A greased stainless lead screw drives a small slide through this nut, with up to 135 N of thrust either way and up to 900 rpm, but never top thrust and top speed together. The screw is right-handed, 6.35 mm across with a 5.08 mm root, and has two starts, a 2.54 mm lead and flanks at 15 degrees. From its seat on the carriage, the nut is centred in an 11 mm bore that runs on behind, and held by three M3 screws on a 22.2 mm circle, one of them straight down; M3 x 8 screws must reach 4 mm into the carriage. A guide rail lies 20 mm below the screw's axis. Lost motion on reversal should stay below 0.1 mm, yet the nut must not bind when it is 40 K warmer or colder than when it was cut. Quantity: 2,000 a year.

Acetal with PTFE slides on stainless steel with little friction, but it grows more than the screw: 15 mm x 95e-6 x 40 K is 0.057 mm. So the thread gets 0.07 mm of backlash, above the growth and below the 0.1 mm limit, and about 0.12 mm of radial room.

The blank is moulded with a cored bore. Seat, pilot and thread are then cut in one chucking, because a moulded thread would not run true enough to its pilot. The pilot is 10.96 mm, a close fit in the 11 mm bore.

The nut is 17 mm long, with about 15 mm of full thread between its countersunk mouths; 135 N then presses the flanks with about 1.2 MPa. The flange is 4 mm thick to suit the screws. It is three-cornered, 28.8 mm over the corners, with material only where the screws are, and its lowest corner clears the rail by 5.6 mm.

CAD program (FreeCAD, mm):

```python
"""Lead nut."""

import math

import FreeCAD as App
import Part
from FreeCAD import Vector

OVERRUN = 1.5  # from each end of the stroke to its hard stop
POSITION = 54  # of the carriage, from home
EDGE = 0.3  # chamfer on milled edges and at the mouths of seats
M3_CLEAR = 3.4
M3_HEAD_H = 3
BRACKET_T = 15
LEAD = 2.54
STARTS = 2
ROOT_D = 5.08
FLANK = 15
ROOT_FLAT, THREAD_PITCH = 0.5, LEAD / STARTS
FLANGE_D, FLANGE_FLAT, FLANGE_T, FLANGE_R, FLANGE_EDGE, NUT_PCD, NUT_MOUTH = 28.8, 8.9, 4, 1.5, 0.4, 22.2, 7.2
NUT_BORE, NUT_PLAY, NUT_L = 11, 0.04, 17  # its turned body is the pilot in the carriage's H7 bore
NUT_D = NUT_BORE - NUT_PLAY
NUT_MINOR, NUT_MAJOR = 5.35, 6.6  # 0.12 mm of radial room round the screw
BACKLASH = 0.07  # over 15 mm of thread, 40 K either way takes 0.06 of it
NUT_FLAT = round(THREAD_PITCH - ROOT_FLAT - (NUT_MAJOR - ROOT_D) * math.tan(math.radians(FLANK)) + BACKLASH, 3)
NUT_SPOTS = [(NUT_PCD / 2 * math.cos(math.radians(a)), NUT_PCD / 2 * math.sin(math.radians(a))) for a in (30, 150, 270)]
MOULD_DRAFT = 1  # degrees
HOME_Y = BRACKET_T + OVERRUN + M3_HEAD_H + FLANGE_T
CARRIAGE_Y = HOME_Y + POSITION  # its face toward the motor
FRONT_L = 8
STACK_L = 17
CUP_L = 6.5
MAGNET_T = 1.5
STACK_Y = -FRONT_L - STACK_L / 2  # middle of stator and rotor
ROTOR_HALF = CUP_L + MAGNET_T / 2
MOTOR_BEARING = (8, 16, 5, 10.6)  # 688
BEARING_W = MOTOR_BEARING[2]
SHOULDER_L = 1.5
SHAFT_OUT = 0.3
COLLAR_Y = STACK_Y + ROTOR_HALF
FRONT_BEARING_Y = COLLAR_Y + SHOULDER_L
WASHER_Y = FRONT_BEARING_Y + BEARING_W
SHAFT_TO = WASHER_Y + SHAFT_OUT
SCREW_GROOVE_Y = SHAFT_TO - LEAD - THREAD_PITCH / 2  # where the screw's first groove crosses +x
NUT_GROOVE_Z = (CARRIAGE_Y - SCREW_GROOVE_Y - THREAD_PITCH / 2) % THREAD_PITCH  # the nut's groove takes the screw's crest
UP, DOWN = Vector(0, 0, 1), Vector(0, 0, -1)


def slope(degrees):
    return math.tan(math.radians(degrees))


def polar(radius, degrees, z=0):
    return Vector(radius * math.cos(math.radians(degrees)), radius * math.sin(math.radians(degrees)), z)


def thread_groove(radius, width, reach, turns):
    """A trapezoidal groove that is this wide at the radius and opens over reach (inward if negative)."""
    mouth = width / 2 + abs(reach) * slope(FLANK)
    profile = Part.makePolygon([
        Vector(radius, 0, -width / 2),
        Vector(radius + reach, 0, -mouth),
        Vector(radius + reach, 0, mouth),
        Vector(radius, 0, width / 2),
        Vector(radius, 0, -width / 2),
    ])
    helix = Part.makeLongHelix(LEAD, turns * LEAD, radius, 0)
    groove = Part.Wire(helix.Edges).makePipeShell([profile], True, True)
    if groove.Volume < 0:
        groove.reverse()
    return groove


def flange_outline(inset, z):
    """A disc with three flats and rounded corners, drawn in by the inset."""
    reach = FLANGE_D / 2 - FLANGE_R  # from the axis to the centres of the corner radii
    spread = 60 - math.degrees(math.acos((FLANGE_FLAT - FLANGE_R) / reach))
    r = FLANGE_R - inset
    edges = []
    for a in (30, 150, 270):
        before, after = polar(reach, a - spread, z), polar(reach, a + spread, z)
        following = polar(reach, a + 120 - spread, z)
        edges += [
            Part.makeCircle(r, before, UP, a - 60, a - spread),
            Part.makeCircle(FLANGE_D / 2 - inset, Vector(0, 0, z), UP, a - spread, a + spread),
            Part.makeCircle(r, after, UP, a + spread, a + 60),
            Part.LineSegment(after + polar(r, a + 60), following + polar(r, a + 60)).toShape(),
        ]
    return Part.Wire(edges)


def nut_flange():
    """The lead nut's flange as moulded. Origin at its seat; z points to the motor and y up."""
    flange = Part.makeLoft([flange_outline(0, 0), flange_outline(FLANGE_T * slope(MOULD_DRAFT), FLANGE_T)], True, True)
    flange = flange.makeFillet(FLANGE_EDGE, [e for e in flange.Edges if e.CenterOfMass.z > FLANGE_T - 0.01])
    for x, y in NUT_SPOTS:
        flange = flange.cut(Part.makeCylinder(M3_CLEAR / 2, FLANGE_T + 2, Vector(x, y, -1)))
    return flange


def nut_blank():
    """The lead nut before it is threaded."""
    body = Part.makeCylinder(NUT_D / 2, NUT_L - FLANGE_T, Vector(0, 0, FLANGE_T - NUT_L))
    blank = nut_flange().fuse(body).removeSplitter()
    blank = blank.makeChamfer(2 * EDGE, [e for e in blank.Edges if e.CenterOfMass.z < FLANGE_T - NUT_L + 0.01])
    top, bottom = Vector(0, 0, FLANGE_T), Vector(0, 0, FLANGE_T - NUT_L)
    blank = blank.cut(Part.makeCylinder(NUT_MINOR / 2, NUT_L, top, DOWN))
    blank = blank.cut(Part.makeCone(NUT_MOUTH / 2, 0, NUT_MOUTH / 2, top, DOWN))
    return blank.cut(Part.makeCone(NUT_MOUTH / 2, 0, NUT_MOUTH / 2, bottom, UP))


first = math.floor((FLANGE_T - NUT_L - LEAD) / THREAD_PITCH) - 1
turns = math.ceil((math.ceil(FLANGE_T / THREAD_PITCH) - first) / STARTS)  # of each start, out past both ends of the nut
nut, groove = nut_blank(), thread_groove(NUT_MAJOR / 2, NUT_FLAT, -0.8, turns)
for k in range(first, first + STARTS):
    nut = nut.cut(groove.translated(Vector(0, 0, NUT_GROOVE_Z + k * THREAD_PITCH)))

result = nut
Part.show(result)
```
